Two folding blades swing on this piece, which sits on a cargo drone's motor and turns at up to 3,200 rpm with 17 N m. The motor offers a 12 mm shaft that stands 5 mm proud and M4 threads at (±10, ±10) mm; the blades pivot at x = ±45 on spacers 17 mm high under a top plate, each held by an M8x30 screw through that 4 mm plate, and their roots are 14 mm thick, have a 17 mm radius and start 2 mm above the piece's upper face. Each 190 g blade reaches 501 mm from its pivot, pulls outward with about 5 kN, must fold by at least 90 degrees either way and must not swing on into the other, which is stowed to the same side; the yearly need is 1,800.

The blades' pull governs. In 7075-T6, 10 mm thick, the section beside a pivot is (34 - 8) x 10 = 260 mm², so the whole 5 kN gives 19 MPa in plain tension. It acts 14 mm above the hub's mid-plane, though: without the top plate that would add 5,000 x 14 / (26 x 10² / 6) = 162 MPa of bending, 181 MPa in all, against a yield of about 500 MPa. The top plate takes a share. The thickness also gives the M8x30 screws 9 mm of thread.

The outline has ends of 17 mm radius, like the blades' roots, and swells to 22 mm round the shaft, where the four M4 screws sit. The 12 mm bore centres the hub on the shaft.

Four posts of 6 mm stand at (±24.5, ±11). A blade's neck meets them at 92.5 degrees, past the 90 it needs; a tip then comes in by only 22 mm, and the blades stay clear of each other. Posts 2 mm nearer the shaft, at (±22.5, ±11), would stop a neck only at about 101 degrees, which is too late: with both blades folded to one side, the last 11 degrees would carry a tip about 95 mm inward, and the pivots are only 90 mm apart, so it would strike its neighbour first. They rise 16 mm, level with the top of the roots and 1 mm short of the top plate, so they don't take its clamping. Hub and posts are milled from one piece.

The part in CadQuery (millimetres):

```python
"""Hub."""

import cadquery as cq

SHAFT_D = 12
HUB_SCREWS = [(x, y) for x in (-10, 10) for y in (-10, 10)]
HUB_ARM_T = 10
HUB_POST = (24.5, 11)
HUB_POST_D = 6
BLADE_AT = 45
ROOT_R = 17
ROOT_T = 14
WASHER_T = 1
WAVE_GAP = 1
HUB_H = HUB_ARM_T + WAVE_GAP + ROOT_T + 2 * WASHER_T
CLEAR = {3: 3.4, 4: 4.5, 5: 5.5, 6: 6.6, 8: 9.0}


def dog_bone(half, thickness):
    """Two round ends, with a middle that swells to that half width."""
    middle = cq.Workplane("XY").circle(half).extrude(thickness)
    return (
        cq.Workplane("XY")
        .slot2D(2 * BLADE_AT + 2 * ROOT_R, 2 * ROOT_R)
        .extrude(thickness)
        .union(middle)
        .edges("|Z")
        .edges(cq.selectors.BoxSelector((-half, -half, -1), (half, half, thickness + 1)))
        .fillet(20)
    )


hub = dog_bone(22, HUB_ARM_T)

# they stop the folded blades
hub = (
    hub.faces(">Z")
    .workplane(origin=(0, 0, 0))
    .rarray(2 * HUB_POST[0], 2 * HUB_POST[1], 2, 2)
    .circle(HUB_POST_D / 2)
    .extrude(HUB_H - WASHER_T - HUB_ARM_T)
)

# A bore with a lead-in chamfer.
hub = (
    hub.faces("<Z")
    .workplane(origin=(0, 0, 0))
    .hole(SHAFT_D)
    .faces("<Z")
    .edges("%CIRCLE")
    .edges(cq.selectors.RadiusNthSelector(0))
    .chamfer(0.4)
)

result = (
    hub.faces("<Z")
    .workplane(origin=(0, 0, 0))
    .pushPoints(HUB_SCREWS)
    .hole(CLEAR[4])
    .faces("<Z")
    .workplane(origin=(0, 0, 0))
    .pushPoints([(-BLADE_AT, 0), (BLADE_AT, 0)])
    .hole(8)
)
```
